The moving top of a linear stage carries 50 kg and up to 3,400 N of thrust; 500 a year, indoors. From the middle of its underside, x along the travel: four supports, 60 × 35, centre on (±40, ±60), each under four M4 screws on a 26 square driven from above. Each support is located by two 4 mm dowels, 23 either side of its centre in x and 9 inboard. A nut housing, x = -55 to -3 and 62 wide, has its top at z = 2 and takes four M5 screws, 30 × 44 about (-35, 0). Its nut's flange and screw heads continue to x = 13, up to z = 1. Payloads use M6 on a 60 grid, eight places round the middle. At -x, grease nipples reach x = -76.5; the table must strike the end wall, 8 high here, before they do. At +x a wall comes to x = 79, and under the table a fixed bearing block, 80 wide with its top at z = -2, comes to x = 13.

The plate is 150 × 155 × 12 mm, milled from 6061-T6. The underside is cut first, because supports, dowels and housing all refer to it.

A pocket 70 × 78 and 2 deep seats the housing and clears the nut's flange, which would otherwise foul the plate by 1 mm. The M5 counterbores are 5.3 mm deep, so 5 mm heads stay under the payload's face and 4.7 mm of plate remains beneath them. The M4 counterbores are 7 mm deep.

Eight M6 threads go right through. A middle one would drive its screw into the nut's flange. The corner ones end on the supports, and the one at (60, 0) passes 2 mm above the bearing block, which a screw reaching past 14 mm would strike. So no payload screw may reach deeper than 12 mm.

On the -x edge a pad, 16 wide and 6 high, stands out 3 mm. It reaches x = -78, 1.5 mm beyond the nipples, and lies within the wall's 8 mm. At 3,400 N it sees 3,400 / 96 = 35 MPa. Radii of 7 mm blend it into the edge.

The model, in CadQuery:

```python
"""Table."""

import math
import cadquery as cq

CLEAR = {4: 4.5, 5: 5.5, 6: 6.6}
DRILL_ANGLE = 118
PAYLOAD_M = 6
HOUSING_M = 5
GUIDE_M = 4
EDGE = 0.3  # edge break
DOWEL_TIGHT = 3.98
DOWEL_DEPTH, DOWEL_DRILL, DOWEL_DRILL_DEPTH = 6, 3.8, 7
CELL = 30
RAIL_Y = 2 * CELL
GUIDE_PATTERN = 26
TABLE_L, TABLE_W, TABLE_T = 150, 155, 12
STOP_L, STOP_W, STOP_H, STOP_R = 3, 16, 6, 7  # a pad low on the table's far edge meets the end plate 1.5 before the grease nipples would
GUIDE_X = 40
RISER_DOWEL_X, RISER_DOWEL_Y = 23, 9
TABLE_GRID = 60
TABLE_CBORE_D, TABLE_CBORE_DEPTH = 7.5, 7
HOUSING_X, HOUSING_PATTERN = -35, (30, 44)
HOUSING_CBORE_D, HOUSING_CBORE_DEPTH = 9.5, 5.3  # the heads stay under the payload's face
POCKET_X, POCKET_L, POCKET_W, POCKET_R, POCKET_DEPTH = -20.5, 70, 78, 7, 2  # seat of the housing under the table, with room for the flange


def grid(dx, dy, x=0, y=0):
    """The corners of a dx by dy rectangle about (x, y)."""
    return [(x + i * dx / 2, y + j * dy / 2) for i, j in ((-1, -1), (1, -1), (1, 1), (-1, 1))]


GUIDES = grid(2 * GUIDE_X, 2 * RAIL_Y)
GUIDE_SCREWS = [p for x, y in GUIDES for p in grid(GUIDE_PATTERN, GUIDE_PATTERN, x, y)]
PAYLOAD_HOLES = [(i * TABLE_GRID, j * TABLE_GRID) for i in (-1, 0, 1) for j in (-1, 0, 1) if i or j]
HOUSING_SCREWS = grid(*HOUSING_PATTERN, HOUSING_X)
RISER_DOWELS = [(x + s * RISER_DOWEL_X, y - math.copysign(RISER_DOWEL_Y, y)) for x, y in GUIDES for s in (-1, 1)]


def point_length(d):
    return d / 2 / math.tan(math.radians(DRILL_ANGLE / 2))


def blind_tool(d, depth, drill, drill_depth):
    """A tapped or reamed blind hole with its pilot hole and drill point, up from z = 0."""
    return (
        cq.Workplane("XZ")
        .polyline([(0, 0), (d / 2 + EDGE, 0), (d / 2, EDGE), (d / 2, depth), (drill / 2, depth),
                   (drill / 2, drill_depth), (0, drill_depth + point_length(drill))])
        .close()
        .revolve(360, (0, 0), (0, 1))
    )


def dowel_tool():
    return blind_tool(DOWEL_TIGHT, DOWEL_DEPTH, DOWEL_DRILL, DOWEL_DRILL_DEPTH)


def stop_pad():
    """The stop's plan: it blends into the table's far edge."""
    edge, foot = -TABLE_L / 2, STOP_W / 2 + math.sqrt(STOP_R ** 2 - (STOP_R - STOP_L) ** 2)
    return (
        cq.Sketch()
        .push([(edge + (EDGE - STOP_L) / 2, 0)])
        .rect(STOP_L + EDGE, 2 * foot)
        .reset()
        .push([(edge - STOP_R, -foot), (edge - STOP_R, foot)])
        .circle(STOP_R, mode="s")
        .reset()
    )


# a plate with broken corners and the edges of both faces broken
table = (
    cq.Workplane("XY")
    .box(TABLE_L, TABLE_W, TABLE_T, centered=(True, True, False))
    .edges("|Z").chamfer(EDGE)
    .faces("|Z").edges().chamfer(EDGE)
)
table = table.union(cq.Workplane("XY").placeSketch(stop_pad()).extrude(STOP_H))

table = (
    table.faces(">Z").workplane(origin=(0, 0, TABLE_T))
    .pushPoints(GUIDE_SCREWS)
    .cboreHole(CLEAR[GUIDE_M], TABLE_CBORE_D, TABLE_CBORE_DEPTH)
    .faces(">Z").workplane(origin=(0, 0, TABLE_T))
    .pushPoints(HOUSING_SCREWS)
    .cboreHole(CLEAR[HOUSING_M], HOUSING_CBORE_D, HOUSING_CBORE_DEPTH)
    .faces(">Z").workplane(origin=(0, 0, TABLE_T))
    .pushPoints(PAYLOAD_HOLES)
    .cskHole(PAYLOAD_M, PAYLOAD_M + 2 * EDGE, 90)
)

pocket = (
    cq.Workplane("XY", origin=(POCKET_X, 0, 0))
    .rect(POCKET_L, POCKET_W)
    .extrude(POCKET_DEPTH)
    .edges("|Z").fillet(POCKET_R)
)
table = table.cut(pocket)

dowel = dowel_tool().val()
dowels = cq.Workplane("XY").pushPoints(RISER_DOWELS).eachpoint(lambda loc: dowel.moved(loc))
table = table.cut(dowels)

result = table
```
